The belt runs round a swinging arm that lifts a small robot onto steps. It has to grip a step's edge and be driven without slip.
- Two pocketed wheels, 146.05 mm apart: 16 and 12 pockets, pitch 13.3 mm on radii of 33.87 and 25.40 mm.
- Band seats lie 0.7 mm inside those radii. Pockets are 6.3 mm deep, 10.6 mm wide at the mouth and 5.6 mm at the floor, with sharp edges at the mouth.
- 12.8 mm between the wheels' flanges.
- The axle distance is fixed: nothing adjusts the tension.
- With the arm folded, the floor lies 45.9 mm below the large wheel's axle, and the belt must not touch it.
- Pull up to 24 N; 29 N on the tip from a step's edge.
- Dry indoor floors. 80 a year, from a shop that cannot print soft material.

Grip and stretch call for rubber. With printing ruled out, a ring pressed in a two-plate mould suits 80 a year. I use urethane of 95 Shore A.

The wheels fix the length: half of their 28 pockets plus two runs of 11 pitches make 36. With no tensioner, the belt is made 5 mm short, about 1%, and stretched on.

The band is 1.4 mm thick and 12 mm wide, which leaves 0.4 mm at each flange. Inside, each lug is 6 mm high and tapers from 10 to 5 mm, with 0.3 mm of play in its pocket and a 0.3 mm fillet at its root, where it would tear. The pockets' sharp edges keep the fillet small: it reaches 0.25 mm along the band, within the 0.3 mm of play, where one of 1.2 mm would reach 0.9 mm and the edges would bite 0.2 mm into it. Under pull a lug comes up against an edge, which dents the small fillet by less than 0.1 mm. It is strong enough: all 24 N on the tip of one lug bend its root with 24 x 6 / 200 = 0.7 MPa, or about 2 MPa at the fillet, and the urethane bears some 30 MPa.

Outside, the cleats reach 11 mm from the pitch line. Once the belt is stretched on, that gives 44.9 mm of radius at the middle of a cleat and 45.1 mm at its corners, which pass 0.8 mm off the floor. They are hollow with 1.2 mm walls, so they give on an edge; the hollows have 0.5 degrees of draft from both sides for the cores.

The model, in CadQuery:

```python
"""Flipper belt."""

from math import acos, cos, degrees, pi, sin, sqrt
import cadquery as cq

PITCH = 13.3  # as fitted; the belts are urethane rubber of 95 Shore A, pressed in a mould since the shop prints nothing soft
BELT_GRIP = 0.8  # the belts are drawn at their free length, so far into their wheels: they are stretched on by 1%
FLIPPER_CLEATS = 36
WHEEL_TEETH = 16
TIP_TEETH = 12
BAND = 1.4  # thickness, about the pitch line
CLEAT_W, CLEAT_WALL = 9.2, 1.2  # the cleats are hollow
CORE_DRAFT = 0.5  # degrees, from both ends of a cleat's hollow
FLIPPER_CLEAT_H = 11
LUG_ROOT, LUG_TIP, LUG_H, LUG_BLEND = 10, 5, 6, 0.3  # the blend ends short of the pockets' sharp edges
FLIPPER_W = 12
WHEEL_R, TIP_R = (teeth * PITCH / (2 * pi) for teeth in (WHEEL_TEETH, TIP_TEETH))  # pitch radii
FLIPPER_RUNS = FLIPPER_CLEATS * PITCH - pi * (WHEEL_R + TIP_R)
ARM_L = (FLIPPER_RUNS + sqrt(FLIPPER_RUNS**2 - 8 * (WHEEL_R - TIP_R) ** 2)) / 4
ARM_ANGLE = 2.5  # folded back, above level
TOOTH_ANGLE = 360 / WHEEL_TEETH
FLIPPER_PHASE = TOOTH_ANGLE / 4


def loop(r0, r1, span):
    """The outline round two circles, the second at x = span."""
    lean = acos((r0 - r1) / span)
    return (
        cq.Workplane("XY")
        .moveTo(r0 * cos(lean), r0 * sin(lean))
        .threePointArc((-r0, 0), (r0 * cos(lean), -r0 * sin(lean)))
        .lineTo(span + r1 * cos(lean), -r1 * sin(lean))
        .threePointArc((span + r1, 0), (span + r1 * cos(lean), r1 * sin(lean)))
        .close()
    )


def belt_stations(tip_r, span, phase):
    """Each cleat's place on the free belt's pitch line and the way it points: ((x, y), degrees)."""
    r0, r1 = WHEEL_R - BELT_GRIP, tip_r - BELT_GRIP
    lean = acos((r0 - r1) / span)
    run, large, small = span * sin(lean), r0 * (2 * pi - 2 * lean), r1 * 2 * lean
    length, stations = large + small + 2 * run, []
    cleats = round((length + 2 * pi * BELT_GRIP) / PITCH)
    for k in range(cleats):
        s = (large / 2 + (phase / TOOTH_ANGLE + k) * length / cleats) % length
        if s < large + run:
            centre, radius, angle, beyond = 0, r0, lean + min(s, large) / r0, max(s - large, 0)
        else:
            s -= large + run
            centre, radius, angle, beyond = span, r1, min(s, small) / r1 - lean, max(s - small, 0)
        point = (centre + radius * cos(angle) - beyond * sin(angle), radius * sin(angle) + beyond * cos(angle))
        stations.append((point, degrees(angle)))
    return stations


def cleat_hollow(width, cleat_h):
    start, end = BAND / 2 + 0.2, cleat_h - CLEAT_WALL
    return (
        cq.Workplane("XY")
        .center((start + end) / 2, 0)
        .rect(end - start, CLEAT_W - 2 * CLEAT_WALL)
        .extrude(width / 2, taper=CORE_DRAFT)
        .mirror("XY", (0, 0, width / 2), union=True)
    )


tip_r = TIP_R
span = ARM_L
phase = FLIPPER_PHASE - ARM_ANGLE
width = FLIPPER_W
cleat_h = FLIPPER_CLEAT_H

places = [cq.Location((x, y, 0), (0, 0, 1), angle) for (x, y), angle in belt_stations(tip_r, span, phase)]
root, tip, hollow = -BAND / 2, -BAND / 2 - LUG_H, cleat_hollow(width, cleat_h)

# a cleat with the lug behind it
cleat = (
    cq.Workplane("XY")
    .polyline([
        (0, -LUG_ROOT / 2),
        (0, -CLEAT_W / 2),
        (cleat_h, -CLEAT_W / 2),
        (cleat_h, CLEAT_W / 2),
        (0, CLEAT_W / 2),
        (0, LUG_ROOT / 2),
        (root, LUG_ROOT / 2),
        (tip, LUG_TIP / 2),
        (tip, -LUG_TIP / 2),
        (root, -LUG_ROOT / 2),
    ])
    .close()
    .extrude(width)
)

outer, inner = (loop(WHEEL_R - BELT_GRIP + h, tip_r - BELT_GRIP + h, span).extrude(width) for h in (-root, root))
belt = outer.cut(inner).union(cq.Workplane("XY").pushPoints(places).eachpoint(cleat.val()))

# blend the lugs into the band
roots = [
    cq.Vector((place * cq.Location((root, way * LUG_ROOT / 2, width / 2))).toTuple()[0])
    for place in places
    for way in (-1, 1)
]
corners = belt.edges("|Z").vals()
belt = belt.newObject(
    [min(corners, key=lambda corner: (corner.Center() - at).Length) for at in roots]
).fillet(LUG_BLEND)

result = belt.cut(cq.Workplane("XY").pushPoints(places).eachpoint(hollow.val()))
```
